This post stands near the middle of each side of a welded steel cabinet and carries the wall with the electrics. Two per cabinet make 400 a year.

It fills the 690 mm between a sill and a top rail. Take its mid-height as datum. The sill is 40 mm wide, and a panel flange needs the outer 19.5 mm, so 20.5 mm remain across the cabinet. A shelf beam, 40 mm wide and 30 mm high, butts against the inner face with its top 90 mm above the datum; it brings 150 N.

The electrics wall lies flat on the post's rear face, in plane with the beam's rear side. It is held by M5 screws at −290, 0 and 290 mm, on the post's centre line. Each post carries half of 35 kg, whose centre hangs 90 mm behind that face.

Only 20.5 mm are free across the cabinet, while the shelf beam is 40 mm wide. A 20 × 40 × 3 box tube fits the gap and lies flush with the beam on both sides, so the wall lies flat across both. It is S235, like the frame, sawn to 690 mm and coated with it.

Its deep side faces the load. Half the electrics give 17.5 × 9.81 × 0.09 = 15 N m; over a section modulus of 2,700 mm³, with the rounded corners taken off, that is 6 N/mm². The space and the screws set the size, not strength.

Three 7 mm holes take M5 rivet nuts, because a 3 mm wall holds too little thread. With 5 mm corner radii the rear face has 10 mm of flat, just enough for the 8 mm countersinks. The holes are in one wall only, so the tube stays closed elsewhere.

The model, in CadQuery:

```python
"""Middle upright, drawn lying down: its height runs along X from the datum at mid-height, and its rear face looks to +Z."""

import cadquery as cq

SILL_Z, TABLE_Z, TABLE_T = 125, 925, 20

RIVET_NUTS = {5: (7, 11), 6: (9, 13), 8: (11, 16)}  # body and length, by thread


def nut_holes(part, at, m):
    """Holes for rivet nuts, sunk for their thin heads."""
    d = RIVET_NUTS[m][0]
    return part.faces(">Z").workplane(origin=(0, 0, 0)).pushPoints(at).cskHole(d, d + 1, 90, depth=RAIL_W / 2)


def sawn(w, h, wall, length):
    bore = cq.Workplane("XY").box(length, w - 2 * wall, h - 2 * wall).edges("|X").fillet(2)
    return cq.Workplane("XY").box(length, w, h).edges("|X").fillet(wall + 2).cut(bore)


FRAME_TOP = TABLE_Z - TABLE_T
FRAME_H = FRAME_TOP - SILL_Z
RAIL_W, RAIL_H, SILL_H = 40, 60, 30
UPRIGHT_W, UPRIGHT_L = 20, FRAME_H - RAIL_H - SILL_H
PARTITION_SCREWS = [(-290, 0), (0, 0), (290, 0)]


def make_middle_upright():
    tube = sawn(UPRIGHT_W, RAIL_W, 3, UPRIGHT_L)
    return nut_holes(tube, PARTITION_SCREWS, 5)


result = make_middle_upright()
```
